Design the lid of a disposable 1.5 mL sample tube. Datum: centre of the tube's rim plane.

- Seat: flat rim, 12.9 mm outside.
- Mouth: 10.4 mm at the rim, 9.2 at 1.0 mm deep, narrowing to a 9.0 mm ridge at 2.84 mm. A 25° flank opens it to 9.2 again at 3.06 mm.
- Tether: a 0.4 x 5 mm web from the tube. Folded, it loops at 1 mm outer radius, centred 9.8 mm out and 0.1 mm below the rim; laid flat, the joint is 11.07 mm from each axis and 1.0 to 1.4 mm below the rim.
- Room: 2.6 mm above the rim; 10.5 mm from the axis opposite the tether.
- A gloved thumb opens and shuts it with under 40 N.
- Vapour pushes with 7 N at 95 °C. It is also autoclaved open at 121 °C and wiped with ethanol or bleach.
- A syringe needle may be pushed through the middle.
- Touches the sample, so clean material only.
- Yearly need: 50 million.

Friction alone would let go in hot, soft plastic, so the plug snaps behind the ridge. Its rounded bead is 9.32 mm across: 0.16 mm a side tight over the ridge, then 0.06 mm a side of lasting press. A 25° flank on the bead pulls the plate onto the rim.

It is injection moulded in medical PP, which is clean, stands the autoclave and can fold at the web. The bead stands 0.18 mm over its waist, 3.9% of its diameter, so it strips from the mould warm.

The plug wall thins from 0.6 mm at the root to a 0.4 mm lip, which gives under the thumb. Both sides of the root have 0.35 mm fillets.

The plate is 1.2 mm thick, 0.9 inside the plug and 0.6 in a 2.6 mm spot for the needle. Opposite the tether a tab reaches 9.5 mm from the axis and hangs 0.5 mm below the rim plane, giving the thumb an edge and a leverage of about 1.8.

The model, in CadQuery:

```python
"""Cap. The origin is the centre of the face that lands on the collar."""

from math import cos, hypot, pi, radians, sin, tan
import cadquery as cq

height = 40.2
collar_r, collar_t = 12.9 / 2, 1.4
draft_angle = 0.5
wall = 0.8
edge_r = 0.15
bore_r = 9.2 / 2
squeeze = 0.06
flank_angle = 25  # of ridge and bead
plug_depth = 3.3
nose_r = 0.2  # the bead's round, at the lip's free end, where it gives most
undercut = 0.18  # of the bead: 3.9% of its diameter, stripped from the mould
plug_root_t, lip_t = 0.6, 0.4  # the wall thins to a lip that a thumb can press home
cap_t = 1.2
plate_t = 0.9  # inside the plug
spot_r, spot_t = 1.3, 0.6  # piercing spot
root_r = 0.35  # at the plug's root
tab_r, tab_w, tab_flare, tab_blend_r = 9.5, 6, 15, 8
tab_rise, tab_land, tab_drop = 0.1, 0.5, 0.5
tab_ramp, tab_heel_r, tab_front_r = 0.7, 8.3, 3
strap_w, strap_t = 5, 0.9
web_t = 0.4
hinge_x, loop_r = -10.8, 1
rim_z = height - cap_t
neck_z = rim_z - collar_t
flank = radians(flank_angle)
taper = tan(radians(draft_angle))
bead_r = bore_r + squeeze
hollow_r = bead_r - lip_t
seat_depth = plug_depth - nose_r * (1 + tan(flank / 2))  # where the flanks begin, below the rim
loop_x = hinge_x + loop_r
fold_z, strap_half = (height + neck_z) / 2, (height - neck_z) / 2
arm_end_x = -collar_r - hypot(loop_x + collar_r, strap_half - loop_r)
web_middle_x = arm_end_x - pi / 2 * (loop_r - web_t / 2)


def half_strap(folded):
    """Arm and half web below the fold's plane, z = 0: folded, or flat as moulded."""
    top, bottom, root_x = strap_t - strap_half, -strap_half, wall - collar_r
    strap = cq.Workplane("XZ").polyline(
        [(-collar_r, top), (root_x, top), (root_x, bottom), (-collar_r, bottom)])
    if folded:
        strap = (
            strap.lineTo(loop_x, -loop_r)
            .radiusArc((hinge_x, 0), loop_r)
            .lineTo(hinge_x + web_t, 0)
            .radiusArc((loop_x, web_t - loop_r), web_t - loop_r)
        )
    else:
        strap = (
            strap.lineTo(arm_end_x, bottom)
            .lineTo(web_middle_x, bottom)
            .lineTo(web_middle_x, bottom + web_t)
            .lineTo(arm_end_x, bottom + web_t)
        )
    return strap.close().extrude(strap_w / 2, both=True)


folded = True

heel_r, tab_top = collar_r + edge_r, cap_t + tab_rise
waist_r, waist_depth = bead_r - undercut, seat_depth - undercut / tan(flank)
plug_r, ceiling = waist_r + taper * waist_depth, cap_t - plate_t
profile = (
    cq.Workplane("XY")
    .moveTo(tab_heel_r, -tab_drop)
    .radiusArc((tab_r, tab_top - tab_land), -tab_front_r)
    .polyline([
        (tab_r, tab_top), (heel_r, cap_t), (0, cap_t),  # tab and plate
        (0, cap_t - spot_t), (spot_r, cap_t - spot_t), (spot_r + 3 * (plate_t - spot_t), ceiling),  # piercing spot
        (plug_r - plug_root_t, ceiling), (waist_r - lip_t, -waist_depth),  # hollow plug
        (hollow_r, -seat_depth), (hollow_r, -plug_depth), (bead_r - nose_r, -plug_depth),  # flaring lip of even wall
    ], includeCurrent=True)
    .radiusArc((bead_r - nose_r + nose_r * cos(flank), nose_r - plug_depth + nose_r * sin(flank)), -nose_r)
    .polyline([
        (waist_r, -waist_depth), (plug_r, 0),  # the bead's flank, and the shank
        (heel_r, 0), (heel_r + tab_ramp, -tab_drop),  # seat on the collar, thumb lip
    ], includeCurrent=True)
    .close()
)
section = (
    cq.Sketch()
    .face(profile.val())
    .vertices(">Y").fillet(edge_r).reset()
    .vertices(cq.selectors.NearestToPointSelector((hollow_r, -plug_depth, 0))).fillet(edge_r).reset()
    .vertices(
        cq.selectors.NearestToPointSelector((plug_r, 0, 0))
        + cq.selectors.NearestToPointSelector((plug_r - plug_root_t, ceiling, 0))
    ).fillet(root_r).reset()
)
cap = cq.Workplane("XZ").placeSketch(section).revolve(360, (0, 0, 0), (0, 1, 0))

# Outline: a disc that blends into the tapering thumb tab
base = tab_w + 2 * tab_r * tan(radians(tab_flare))
outline = (
    cq.Sketch()
    .circle(collar_r)
    .push([((tab_r + edge_r) / 2, 0)])
    .trapezoid(base, tab_r + edge_r, 90 - tab_flare, angle=-90)
    .reset()
    .clean()
    .vertices(cq.selectors.BoxSelector((0, -collar_r, -1), (collar_r, collar_r, 1)))
    .fillet(tab_blend_r)
    .reset()
)
outline_top = outline.wires().val().moved(cq.Location((0, 0, tab_top)))
outline_bottom = outline_top.offset2D(-2 * plug_depth * taper, "intersection")[0].moved(
    cq.Location((0, 0, -2 * plug_depth)))
cap = cap.intersect(cq.Workplane(obj=cq.Solid.makeLoft([outline_top, outline_bottom], True)))

cap = cap.union(half_strap(folded).mirror("XY").translate((0, 0, fold_z - rim_z)))

result = cap
```
